Under each hub of a spraying drone hangs a cover that keeps spray off the wiring and carries a camera or a lamp. Datum: aircraft's centre, arms' plane; x outward, z up.

- Hub underside: z = -23, screw posts for 4.2 mm screws at (411, ±136) and (281, ±121.5).
- Upper cover: meets it at z = -30 on (243, ±125), (228, ±186), (272, ±186), (361, ±231.5), (424, ±220.5), (429, ±148), (502, ±54); straight across at x = 243 and 502.
- That cover's slots, 46.5 mm wide at z = -30, stay open below three 40 mm arm roots (undersides z = -20), at (501, 0) and (392, ±225), heading 0 and ±80 degrees, and below two 40 mm rails (undersides z = -20), which run along x and cross the inner edge at y = ±156. Close them.
- Camera: round-ended face 93.4 × 31.4 mm at x = 415, z = -92, looking outward; feet at (366, ±24), z = -106, for 2.9 mm screws.
- Aerials reach z = -54 at (333, ±134).
- Cables leave inward on the centreline through a 22 mm grommet.

Outdoors, rinsed daily. 2,000 yearly.

The cover carries little beyond a camera, so weather and shape decide: ASA, moulded with a 2.3 mm wall.

The keel drops to z = -130, which leaves depth for the camera and room for the cables behind it. A pod frames the camera in a 94 × 32 mm window. That window faces sideways to the draw, so the mould needs one slide. Two bosses inside take the camera's screws.

The hub's screw posts end well above the keel. Four tapered wells therefore bring the skin up to z = -23, and a screwdriver reaches the heads from below. Five upright tongues, 1.8 mm thick, fill the open slots under the three arm roots and the two rails, and stop 0.6 mm short of them. Without a tongue, each slot under a rail leaves a gap 10 mm high and about 46 mm wide, which lets spray and rinsing water in to the wiring. The rails' two tongues stand along the slanting inner rim at y = ±156, 9.4 mm high and 44.8 mm long, which leaves about 1.5 mm at each end. At the rear hub the pump hanger's 3 mm tabs lie under the rails, and at y = ±175 their corners reach about 1 mm into the tongues' place. The hanger's designer is asked to cut each of these corners back by 2 mm, tapering to nothing over 8 mm toward the tab's bolt; the tongues then clear the tabs by about 1 mm.

Water that gets in runs to the bottom and leaves by four 3 mm drains. These and the 22 mm cable port, on the sloping inner face, are drilled after moulding.

The model, in CadQuery:

```python
"""Lower shell."""

import math
import cadquery as cq

X, Y, Z = cq.Vector(1, 0, 0), cq.Vector(0, 1, 0), cq.Vector(0, 0, 1)
SIDES = (1, -1)
DRAFT = 1
SLOPE = math.tan(math.radians(DRAFT))
CORNER_R = 1.2
CORE_SLOPE = 0.01
CLEAR = {2.9: 3.4, 3: 3.4, 3.5: 4, 4: 4.5, 4.2: 4.8, 5: 5.5, 6: 6.2}
PILOT = {2.9: 2.3, 3.5: 2.8, 4.2: 3.3}
NOSE_FACE = (501, 0)
SIDE_FACE = (392, 225)
SIDE_HEADING = 80
RAIL_RIM, RIM_SLANT = (236.6, 156), 13.8  # where a rail crosses the middle of the inner wall, and the wall's slant there
RAIL = 40
FLOOR_T = 3
POSTS = dict(a=(486, 36), b=(419, 35), c=(411, 136), d=(416, 172), e=(354, 209), f=(343, 148), g=(254, 122), h=(254, 54), j=(459.7, 96.5))
WEEP_D = 3
SHELL_WALL, SHELL_BLEND, SEAM_Z, NOTCH_PLAY = 2.3, 1.6, -30, 0.6
NOTCH_SLOPE = math.tan(math.radians(3))  # the upper cover's slots widen downward by this on each side
OUTLINE = dict(t=(243, 66), d=(243, 98), k=(243, 125), c=(228, 186), b=(272, 186), s=(361, 231.5), r=(424, 220.5), e=(429, 148), n=(502, 54))
SKIRT = dict.fromkeys("kcbsren", -34)
KEEL = dict(A=(266, 104, -66), B=(340, 130, -68), C=(400, 98, -66), D=(430, 52, -64), E=(314, 56, -130), F=(350, 60, -130), G=(384, 44, -126))
KEEL_FACETS, KEEL_SPINE = "kcA cbA bBA bsB srB reB eCB enC nDC ABE BFE BCF CGF CDG".split(), "kAEFGDn"
POD_X, POD_Z, POD, POD_WINDOW = 413, -92, (108, 46), (94, 32)
POD_BOSS, POD_SEAT = (366, 24), -106
SHELL_PORT, SHELL_PORT_D, SHELL_WEEPS = (290, 0, -98), 22, [(320, 48), (345, 48)]


def peg(at, along, d, length, d_end=None):
    """A round peg or, with d_end, a cone."""
    if d_end:
        return cq.Solid.makeCone(d / 2, d_end / 2, length, cq.Vector(at), along)
    return cq.Solid.makeCylinder(d / 2, length, cq.Vector(at), along)


def pilot(at, along, screw, depth):
    """A cored hole for a thread-forming screw."""
    return peg(at, along, PILOT[screw] + depth * CORE_SLOPE, depth, PILOT[screw] - depth * CORE_SLOPE)


def both_sides(half):
    return half + [(x, -y) for x, y in reversed(half)]


def inset(points, by):
    """The corners of a clockwise outline with each side moved inward."""
    corners, moved = [cq.Vector(*p) for p in points], []
    for a, b, c in zip(corners[-1:] + corners, corners, corners[1:] + corners[:1]):
        m, n = (b - a).normalized().cross(Z), (c - b).normalized().cross(Z)
        moved.append((b + (m + n) * (by / (1 + m.dot(n)))).toTuple()[:2])
    return moved


def polygon_face(points):
    return cq.Face.makeFromWires(cq.Wire.makePolygon(list(points), close=True))


def fan(center, left, right, angle, tip):
    """The face of straight lines from a tip to the arc from left to right, which may be a slanted cut of a round."""
    u = left - center
    v = (right - center - u * math.cos(angle)) * (1 / math.sin(angle))
    columns = [column.toTuple() for column in (u, v, tip - center, center)]
    cone = cq.Solid.makeCone(1, 0, 1, angleDegrees=math.degrees(angle))
    side = next(face for face in cone.Faces() if face.geomType() == "CONE")
    return side.transformGeometry(cq.Matrix([list(row) for row in zip(*columns)]))


def blended(solid):
    """The faceted solid with a round along each crease, which takes SHELL_BLEND off both its facets."""
    faces, creases, corners = [], {}, {}
    for facet in solid.Faces():
        normal, inner = facet.normalAt(), {}
        sides = [{v.toTuple() for v in edge.Vertices()} for edge in facet.outerWire()]
        rim = [cq.Vector((p & q).pop()) for p, q in zip(sides[-1:] + sides, sides)]
        # the rim runs counterclockwise, seen from outside
        if sum((p.cross(q) for p, q in zip(rim, rim[1:] + rim[:1])), cq.Vector()).dot(normal) < 0:
            rim.reverse()
        for a, b, c in zip(rim[-1:] + rim, rim, rim[1:] + rim[:1]):
            m, n = normal.cross((b - a).normalized()), normal.cross((c - b).normalized())
            inner[b.toTuple()] = b + (m + n) * (SHELL_BLEND / (1 + m.dot(n)))
            creases.setdefault(tuple(sorted((b.toTuple(), c.toTuple()))), []).append((normal, inner))
        faces.append(polygon_face(inner.values()))
    for ends, ((m, left), (n, right)) in creases.items():
        start = cq.Vector(ends[0])
        run = cq.Vector(ends[1]) - start
        a, b = [inner[ends[0]] - (inner[ends[0]] - start).projectToLine(run) for inner in (left, right)]
        sag = (a + b - start * 2) * (1 / (2 + (m + n).Length))
        middle = start + (a + b - start * 2) * (1 / (1 - m.dot(n)))
        arc = cq.Edge.makeThreePointArc(a - run, start + sag - run, b - run)
        profile = cq.Wire.assembleEdges([arc, cq.Edge.makeLine(b - run, a - run)])
        bar = cq.Solid.extrudeLinear(profile, [], run * 3)
        strip = next(face for face in bar.Faces() if face.geomType() != "PLANE")
        for end, inward in zip(ends, (run, run * -1)):
            way = inward - inward.projectToLine(right[end] - left[end])
            pieces = strip.split(cq.Face.makePlane(200, 200, left[end], way)).Faces()
            strip = max(pieces, key=lambda piece: piece.Center().dot(way))
            center = middle + run * ((left[end] - middle).dot(way) / run.dot(way))
            corners.setdefault(end, []).append(((center, left[end], right[end], m.getAngle(n)), sag))
        faces.append(strip)
    for corner, arcs in corners.items():
        tip = cq.Vector(corner) + sum((sag for _, sag in arcs), cq.Vector()) * (2 / len(arcs))
        faces += [fan(*arc, tip) for arc, _ in arcs]
    return cq.Solid.makeSolid(cq.Shell.makeShell(faces)).fix()


def faceted(eaves, peaks, facets, spine, wall=0):
    """A solid of flat facets on the seam's outline, alike left and right; with a wall, the room inside it."""
    plan, keys, corner = both_sides([OUTLINE[key] for key in eaves]), list(eaves), {}
    up = math.copysign(1, eaves["n"] - SEAM_Z)
    for i, key in enumerate(keys):
        for name, z in ((key, eaves[key]), (key + "0", SEAM_Z - up * 30 * bool(wall))):
            corner[name] = (*inset(plan, up * (z - SEAM_Z) * SLOPE)[i], z)
    spot = {(name, s): cq.Vector(x, s * y, z) for name, (x, y, z) in (corner | peaks).items() for s in SIDES}
    half = [*facets, *([a + "0", b + "0", b, a] for a, b in zip(keys, keys[1:]))]
    line = [spine[0] + "0", *spine, "n0"]
    loops = [[(name, s) for name in loop][::s] for loop in half for s in SIDES] + [[(a, -1), (a, 1), (b, 1), (b, -1)] for a, b in zip(line, line[1:])]
    triangles = [(loop[0], b, c) if loop[1][1] > 0 else (loop[-1], a, b) for loop in loops for a, b, c in zip(loop, loop[1:], loop[2:])]
    if wall:
        inward = {t: (spot[t[1]] - spot[t[0]]).cross(spot[t[2]] - spot[t[0]]).normalized() * up for t in triangles}
        for name in corner | peaks:
            normals, shift = [n for t, n in inward.items() if (name, 1) in t], cq.Vector()
            free = [(cq.Vector(*corner[name]) - cq.Vector(*corner[name + "0"])).normalized()] if name in eaves else [X, Y, Z] if name in peaks else []
            if name in corner:
                shift = cq.Vector(*inset(plan, wall)[keys.index(name[0])]) - cq.Vector(*OUTLINE[name[0]])
            for way in free * 8:
                shift += way * (sum((wall - n.dot(shift)) * n.dot(way) for n in normals) / (sum(n.dot(way) ** 2 for n in normals) + 0.3))
            for s in SIDES:
                spot[name, s] += cq.Vector(shift.x, s * shift.y, shift.z)
    faces = [polygon_face(spot[name] for name in t) for t in triangles]
    faces.append(polygon_face(spot[key + "0", s] for s in SIDES for key in keys[::s]))
    return cq.Solid.makeSolid(cq.Shell.makeShell(faces)).fix().clean()


ROOT_SEATS = [(*NOSE_FACE, 0), *((SIDE_FACE[0], s * SIDE_FACE[1], s * SIDE_HEADING) for s in SIDES)]
RAIL_SEATS = [(RAIL_RIM[0], s * RAIL_RIM[1], s * RIM_SLANT) for s in SIDES]


def keel(wall=0):
    return faceted(SKIRT, KEEL, KEEL_FACETS, KEEL_SPINE, wall)


def pod(wall=0):
    """The camera's pod; with a wall, the room inside it."""
    half, top, bottom = POD[0] / 2 - wall, POD_Z + 40, POD_Z - POD[1] / 2 + wall
    front = cq.Workplane(cq.Plane((POD_X - wall, 0, POD_Z), (0, 1, 0), (1, 0, -SLOPE))).rect(400, 400).extrude(50)
    body = (
        cq.Workplane("YZ", origin=(POD_X - 55, 0, 0))
        .polyline([(-half, bottom), (half, bottom), (half + 2, top), (-half - 2, top)])
        .close()
        .extrude(60)
        .edges("|X and <Z")
        .fillet(POD[1] / 2 - wall)
        .cut(front)
    )
    if wall:
        body = body.faces(">X").edges("not >Z").fillet(CORNER_R)
    return body


def meeting_edges(body, *parts):
    """The edges of a body along which its parts meet."""
    own = cq.Compound.makeCompound([edge for part in parts for edge in part.Edges()])
    return [edge for edge in body.Edges() if cq.Vertex.makeVertex(*edge.positionAt(0.5).toTuple()).distance(own) > 1e-3]


SHELL_SCREWS = [(x, s * y) for x, y in (POSTS["c"], (281, 121.5)) for s in SIDES]
PORT_NORMAL = cq.Vector(KEEL["E"][2] - KEEL["A"][2], 0, KEEL["A"][0] - KEEL["E"][0]).normalized()


def shell_holes():
    """The cable port, and drains at the lowest place."""
    return [(SHELL_PORT, PORT_NORMAL * -1, SHELL_PORT_D, 12), *(((*spot, KEEL["E"][2]), Z, WEEP_D, 5) for spot in both_sides(SHELL_WEEPS))]


drilled = True

under = -RAIL / 2 - FLOOR_T
down = Z * -1

# screw wells and camera bosses
bosses = [peg((x, y, under), down, 13, 60, 17) for x, y in SHELL_SCREWS]
bosses += [peg((POD_BOSS[0], s * POD_BOSS[1], POD_SEAT), down, 5.8, 30, 6.4) for s in SIDES]
fittings = cq.Workplane(obj=cq.Compound.makeCompound(bosses)).intersect(keel(SHELL_WALL / 2))

hull, camera_pod = keel(), pod()
shell = cq.Workplane(obj=hull).union(camera_pod)
shell = shell.newObject(meeting_edges(shell.val(), hull, camera_pod.val())).fillet(CORNER_R)

hollow = shell.cut(blended(keel(SHELL_WALL))).cut(pod(SHELL_WALL))
shell = hollow.union(fittings)
shell = shell.newObject(meeting_edges(shell.val(), hollow.val(), fittings.val())).fillet(CORNER_R)

# tongues close the upper cover's slots under the arm roots and the rails
tongue = (
    cq.Workplane("XY")
    .rect(1.8, RAIL * (1 + 2 * NOTCH_SLOPE) + NOTCH_PLAY)
    .extrude(-RAIL / 2 - SEAM_Z - NOTCH_PLAY, taper=DRAFT)
)
for x, y, heading in ROOT_SEATS + RAIL_SEATS:
    shell = shell.union(tongue.rotate((0, 0, 0), (0, 0, 1), heading).translate((x, y, SEAM_Z)))

for x, y in SHELL_SCREWS:
    shell = shell.cut(peg((x, y, under - SHELL_WALL), down, 9.4, 60, 13.4))
    shell = shell.cut(peg((x, y, under), down, CLEAR[4.2], SHELL_WALL))
for s in SIDES:
    shell = shell.cut(pilot((POD_BOSS[0], s * POD_BOSS[1], POD_SEAT), down, 2.9, 19))
shell = shell.cut(cq.Workplane("YZ", origin=(POD_X - 4, 0, POD_Z)).slot2D(*POD_WINDOW).extrude(16))
if drilled:
    for hole in shell_holes():
        shell = shell.cut(peg(*hole))

result = shell
```
